- Joins the end of a rescue excavator's rear leg beam to a socket for a ground foot.
- Datum: the beam's centre line and its square-cut end.
- Beam: welded box, 170 mm wide and 200 high outside, 20 mm walls.
- Socket: box section 120 wide, 150 high, 8 mm wall, welded on centrally behind. It may start up to 30 mm behind the beam's end.
- Load: 42 kN upward, 265 mm behind the socket's root, if the leg rests on its foot.
- Room: a steered tyre sweeps past, so nothing may stand more than 20 mm outside the beam's faces.
- Mud, water and stones.
- 40 a year, two per machine.

The socket is smaller than the beam, so their walls don't meet, and something must carry the force sideways from one to the other. A flat plate does it: S355, 20 mm, laser-cut and welded on both faces.

The foot's moment is 42 x 0.265 = 11.1 kN m. Over the 142 mm between the socket's upper and lower walls that is 78 kN. The beam's walls lie 19 mm further out, so the plate bends under 1.5 kN m. On 120 x 20 mm that gives about 185 MPa, which S355 bears.

The plate is 200 x 230 mm, so it stands 15 mm beyond the beam all round. That ledge takes an outside fillet weld and stays inside the tyre's limit. The corners have a 15 mm radius. It has no holes.

CAD program (CadQuery, mm):

```python
"""Rear beam collar. The origin is on the beam's centre line, in the middle of the plate's thickness; x points rearward, z up, and the beam's end lies at x = -10."""

import cadquery as cq

LUG = 20
BEAM_HEIGHT = 200
REAR_WIDTH = 170

result = (
    cq.Workplane("YZ")
    .box(REAR_WIDTH + 2 * 15, BEAM_HEIGHT + 2 * 15, LUG)
    .edges("|X")
    .fillet(15)
)
```
